A robot grips rows of cartons between two jaws, and this piece is the gripping face of the moving one, an aluminium plate 890 mm wide and 276 mm high. From the middle of the plate's lower edge, M4 threads lie at x = ±431 mm, 14 and 206 mm up, screw heads that must stay free begin 224 mm up, and eight countersunk M6 screws, turned with a 4 mm key, must stay reachable at x = ±152 and ±248 mm, 48 and 78 mm up. The jaws press with 3.1 to 3.7 kN and lift 100 kg at 3.75 m/s², cartons must not be marked, the face wears and is renewed by the buyer's fitters, and 150 are needed a year.

Each of the two faces carries half the row, so the friction coefficient must reach 100 x (9.81 + 3.75) / (2 x 3,110) = 0.22. Bare aluminium on dusty board is doubtful there; rubber is not. NBR sheet also wears well and is cheap to renew.

The face spans the jaw's whole 890 mm, so even short cartons at the row's ends are held. It is 220 mm high and ends 4 mm below the screw heads that must stay free. Spread over that area, 3.7 kN makes only 19 kPa, which won't mark a carton.

At 3 mm it doesn't let the row sway. Nor does it even out cartons that differ in depth: with a modulus of about 4 MPa, 19 kPa presses it in by only 0.019 / 4 x 3 = 0.014 mm, so there the cartons themselves must give.

The face is glued to the plate, and four M4 holes, 14 mm in from the corners, stop the corners from peeling. In plain holes the screws' heads would stand on the face, a button head by 2.2 mm, and would mark the cartons at the row's ends. So the four holes are countersunk at 90° to 9 mm on the cartons' side, for countersunk M4 x 12 screws; their heads, 2.5 mm high, stop on the plate's threads, 0.5 mm below the rubber's surface. Eight 6 mm holes let the 4 mm key through to the screws behind, so the face can stay on. The corners are rounded by 8 mm.

The part in FreeCAD (millimetres):

```python
"""Jaw facing. The origin is the middle of its back, 110 mm above the plate's lower edge; x runs along the jaw, y up and z toward the cartons.
The heights among the constants count from the gripper's top."""

import FreeCAD as App
import Part
from FreeCAD import Vector

UP = Vector(0, 0, 1)
CLEAR = {3: 3.4, 4: 4.5, 5: 5.5, 6: 6.6, 8: 9, 10: 11, 12: 13.5, 16: 17.5, 20: 22}

FACING = 3
FACING_SCREW_IN = 14
MOVING_W = 890
MOVING_BOTTOM = -308
FACING_TOP = -88
PUSHER_X = 200
PUSHER_Z = -245


def corners(w, h, z=0, at=(0, 0)):
    return [Vector(at[0] + i * w / 2, at[1] + j * h / 2, z) for i, j in ((-1, -1), (1, -1), (1, 1), (-1, 1))]


def countersunk(m, depth):
    """The cutter for a countersunk clearance hole, its mouth at the origin."""
    r = CLEAR[m] / 2
    sink = 2.24 * m
    section = [(0, 1), (sink / 2, 1), (sink / 2, 0), (r, r - sink / 2), (r, -depth - 1), (0, -depth - 1), (0, 1)]
    return Part.Face(Part.makePolygon([Vector(x, 0, z) for x, z in section])).revolve(Vector(0, 0, 0), UP, 360)


FACING_H = FACING_TOP - MOVING_BOTTOM
FACING_Z = (FACING_TOP + MOVING_BOTTOM) / 2
FACING_BOLTS = corners(MOVING_W - 2 * FACING_SCREW_IN, FACING_H - 2 * FACING_SCREW_IN, FACING)
PUSHER_BOLTS = [p for s in (-1, 1) for p in corners(96, 30, at=(s * PUSHER_X, PUSHER_Z - FACING_Z))]

part = Part.makeBox(MOVING_W, FACING_H, FACING, Vector(-MOVING_W / 2, -FACING_H / 2, 0))
part = part.makeFillet(8, [e for e in part.Edges if abs(e.Length - FACING) < 1e-6])

# the screws' heads lie below the surface, clear of the cartons
screw_hole = countersunk(4, FACING)
part = part.cut([screw_hole.translated(p) for p in FACING_BOLTS])

# a key reaches the pushers' screws
part = part.cut([Part.makeCylinder(6 / 2, FACING + 2, p - UP) for p in PUSHER_BOLTS])

result = part
Part.show(result)
```
